One pinion per servo, 3,000 a year, goes on a motor shaft that gives 38 mN m and runs at up to 21,000 rpm. The shaft is 1.505 mm in diameter, with a flat 0.6 mm from its axis. The flat runs from 2.0 to 4.1 mm above the motor's face, where the shaft ends.

The pinion drives a wheel of module 0.3, 49 teeth, shift +0.1, at 4.9:1. That wheel's axis is 9.0 mm away, and its teeth lie 2.3 to 3.4 mm above the motor's face.

The motor is fitted from below with its pinion already on, through a 5 mm bore. From 3.5 mm up this becomes a chamber 4.8 mm across, with its roof at 4.3 mm. The shaft's rear end can be supported during fitting. No bore under 3 mm can be ground here.

Ten teeth give 4.9:1 against 49, and a shift of +0.4 suits the 9.0 mm centres and keeps the small teeth from being undercut. Over its tips the pinion measures 3.84 mm, so it passes the 5 mm bore and turns freely in the chamber.

It is 2.1 mm long, as long as the shaft's flat. That covers the wheel's face with 0.3 mm to spare below and 0.7 mm above, so the axial position isn't critical.

The bore is broached to 1.5 mm with a flat at 0.6 mm. The flat drives, and the 0.005 mm press only holds the pinion in place. Should it creep, the chamber's roof stops it after 0.2 mm. Between bore and tooth roots the wall is 0.49 mm.

I use stainless 420, hobbed and hardened to 53 HRC. It hardens in air, which is kind to a bore that can't be ground afterwards.

The part in CadQuery (millimetres):

```python
"""Motor pinion, with its lower end at z = 0, which is 2.0 mm above the motor's face."""

import math
import cadquery as cq


class Gear:
    def __init__(self, module, teeth, shift):
        self.module = module
        self.teeth = teeth
        self.shift = shift


PRESSURE_ANGLE = 20
MOTOR_PINION = Gear(0.3, 10, 0.4)
BACKLASH = 0.01  # off each tooth's thickness
EDGE_BREAK = 0.1


def tip_d(gear):
    return gear.module * (gear.teeth + 2 + 2 * gear.shift)


def root_d(gear):
    return gear.module * (gear.teeth - 2.5 + 2 * gear.shift)


def base_d(gear):
    return gear.module * gear.teeth * math.cos(math.radians(PRESSURE_ANGLE))


MOTOR_PINION_L = 2.1
MOTOR_PINION_BORE = 1.5
MOTOR_FLAT = 0.6  # from the axis to the flat that drives the pinion


def flank(gear, radius, thinner):
    """Half the angle that a tooth takes at this radius."""
    pressure = math.radians(PRESSURE_ANGLE)
    base = gear.module * gear.teeth / 2 * math.cos(pressure)
    roll = math.acos(base / max(radius, base))
    thick = math.pi / 2 + 2 * gear.shift * math.tan(pressure) - thinner / gear.module
    return thick / gear.teeth + math.tan(pressure) - pressure - math.tan(roll) + roll


def polar(r, a):
    return (r * math.cos(a), r * math.sin(a))


def toothed(gear, inside, outside, thinner=BACKLASH):
    """A gear's outline between the diameters inside and outside, with a tooth on +x."""
    root, tip, pitch = inside / 2, outside / 2, 2 * math.pi / gear.teeth
    foot = base_d(gear) / 2
    middle = foot + 0.4 * (tip - foot)
    at_foot, at_middle, at_tip = [flank(gear, r, thinner) for r in (foot, middle, tip)]
    outline = cq.Workplane("XY").moveTo(*polar(root, -at_foot))
    for k in range(gear.teeth):
        a = k * pitch
        outline = (
            outline.lineTo(*polar(foot, a - at_foot))
            .threePointArc(polar(middle, a - at_middle), polar(tip, a - at_tip))
            .threePointArc(polar(tip, a), polar(tip, a + at_tip))
            .threePointArc(polar(middle, a + at_middle), polar(foot, a + at_foot))
            .lineTo(*polar(root, a + at_foot))
            .threePointArc(polar(root, a + pitch / 2), polar(root, a + pitch - at_foot))
        )
    return outline.close()


def flatted_bore():
    r = MOTOR_PINION_BORE / 2
    y = math.sqrt(r**2 - MOTOR_FLAT**2)
    return (
        cq.Workplane("XY")
        .moveTo(MOTOR_FLAT, -y)
        .lineTo(MOTOR_FLAT, y)
        .threePointArc((-r, 0), (MOTOR_FLAT, -y))
        .close()
    )


def rim(gear, z0, z1):
    """The tips of a gear blank from z0 to z1, with both edges broken."""
    r = tip_d(gear) / 2
    return [(r - EDGE_BREAK, z0), (r, z0 + EDGE_BREAK), (r, z1 - EDGE_BREAK), (r - EDGE_BREAK, z1)]


def pinion_section(gear, length, bore):
    """A pinion's blank, with a 90 degree countersink at each end to break the bore's edges."""
    r = bore / 2 + EDGE_BREAK
    return [(0, r), (r, 0), *rim(gear, 0, length), (r, length), (0, length - r)]


def build_pinion(gear, length, bore):
    blank = (
        cq.Workplane("XZ")
        .polyline(pinion_section(gear, length, bore))
        .close()
        .revolve(360, (0, 0), (0, 1))
    )
    teeth = toothed(gear, root_d(gear), tip_d(gear) + 0.02).extrude(length)
    return blank.intersect(teeth)


pinion = build_pinion(MOTOR_PINION, MOTOR_PINION_L, 2 * MOTOR_FLAT)

result = pinion.cut(flatted_bore().extrude(MOTOR_PINION_L))
```
